A drone's flight computer lies in a two-part plastic case, and its leads leave between the halves. This is the seal on the lower half. Heights run from the board's underside, sizes in mm.

- The lower half's rim lies at -0.6. A matching seal on the upper half meets this one at height 4 when the case is screwed shut.
- Outline, symmetrical in x: (71, -44.5), (77, -39), (93, -39), (93, 44.5), corners of radius 5. The board inside reaches x ±88 and y ±34.
- Cables through the front edge, all 3.9 thick: x 0, ±37, 61.
- Cables through the rear edge: 3.9 at 47 and ±59.5; 4.7 at -47; 3.5 at 33, ±69 and ±77.5.
- A connector body, 10.2 wide and 5.2 high, centred at x -29 and height 4.2 in the rear edge.
- Cables are laid in from above with their plugs on.
- Rain and hosing. 20,000 a year.

The leads come with plugs on, so closed holes are out. Each cable lies across the joint instead, half in this seal and half in its partner.

I mould a frame of EPDM that follows the outline, 4 mm wide, and glue it to the rim so that it stays put while the cables are laid in. It is 5.6 mm high in a space of 4.6 mm. Closing the case squeezes it by 1 mm, or 18%, which is enough to close round the leads without asking much of the screws.

Thirteen half-round grooves cross the frame's top face. Each is 0.2 mm smaller in diameter than its cable, so the rubber grips it. The connector gets a notch 10 mm wide and 2.3 mm deep, again slightly under size. The sides have 0.6° of draft.

The model, in CadQuery:

```python
"""Flight base seal, drawn unsqueezed: its top lies at the joint, height 4, so its glued face, at -1.6, is 1 mm below the rim."""

from math import radians, tan
import cadquery as cq

SIDES = {"left": 1, "right": -1}
BOARD_T = 1.6
XT30_BODY = (10.2, 5.2)  # Amass plug
FLIGHT_BOARD = (-88, 88, -34, 34)
SEAL_Z = 4
SEAL_T = 5.6
SEAL_W = 4
SEAL_GRIP = 0.2
CASE_APRON = 10.5
CASE_R = 5
DRAFT = 0.6
# x, edge and cable size
FLIGHT_PORTS = {"front radar": (0, -1, 3.9), "gimbal": (37, -1, 3.9), "lower stereo": (-37, -1, 3.9), "upper stereo": (61, -1, 3.9), "radio": (47, 1, 3.9),
                "trunk": (-47, 1, 4.7), "front cell": (33, 1, 3.5)}
for side, sx in SIDES.items():
    FLIGHT_PORTS |= {side + " arm": (sx * 59.5, 1, 3.9), side + " latch": (sx * 69, 1, 3.5), side + " spotlight": (sx * 77.5, 1, 3.5)}
FLIGHT_FEED = -29


def about_y(half):
    return half + [(-x, y) for x, y in half[::-1]]


def inset(points, by):
    """The outline moved inward."""
    spots = [cq.Vector(*p) for p in points]
    moved = []
    for a, b, c in zip(spots[-1:] + spots, spots, spots[1:] + spots[:1]):
        u, v = (a - b).normalized(), (c - b).normalized()
        m = b + (u + v) * (by / v.cross(u).z)
        moved.append((m.x, m.y))
    return moved


def outline(points, r):
    """A polygon with corners of radius r."""
    return cq.Sketch().polygon([*points, points[0]]).vertices().fillet(r)


def pad(points, z0, z1, top_inset, bottom_inset, r):
    """A ruled loft from z0 up to z1."""
    bottom, top = outline(inset(points, bottom_inset), r), outline(inset(points, top_inset), r)
    return cq.Workplane("XY", origin=(0, 0, z0)).placeSketch(bottom, top.moved(cq.Location((0, 0, z1 - z0)))).loft(ruled=True)


FLIGHT_PLAN = about_y([(71, FLIGHT_BOARD[2] - CASE_APRON), (77, FLIGHT_BOARD[2] - SEAL_W - 1), (FLIGHT_BOARD[1] + SEAL_W + 1, FLIGHT_BOARD[2] - SEAL_W - 1),
                       (FLIGHT_BOARD[1] + SEAL_W + 1, FLIGHT_BOARD[3] + CASE_APRON)])  # the front corners are cut back to clear two posts that stand outside the case
RIM = FLIGHT_BOARD[3] + CASE_APRON

back = SEAL_Z - SEAL_T
lean = SEAL_T * tan(radians(DRAFT))
seal = pad(FLIGHT_PLAN, back, SEAL_Z, 0, lean, CASE_R)
seal = seal.cut(pad(FLIGHT_PLAN, back, SEAL_Z, SEAL_W, SEAL_W - lean, CASE_R - SEAL_W))

# cables
for x, edge, d in FLIGHT_PORTS.values():
    seal = seal.cut(cq.Workplane("XZ", origin=(x, edge * RIM + SEAL_W + 1, SEAL_Z)).circle((d - SEAL_GRIP) / 2).extrude(2 * SEAL_W + 2))

# plug
wide, high = XT30_BODY
half = (wide - SEAL_GRIP) / 2
depth = SEAL_Z - (BOARD_T + high / 2 - (high - SEAL_GRIP) / 2)
foot = half - depth * tan(radians(DRAFT))
seal = seal.cut(
    cq.Workplane("XZ", origin=(FLIGHT_FEED, RIM + SEAL_W + 1, SEAL_Z))
    .polyline([(-half, 0), (half, 0), (foot, -depth), (-foot, -depth)])
    .close()
    .extrude(2 * SEAL_W + 2)
)

result = seal
```
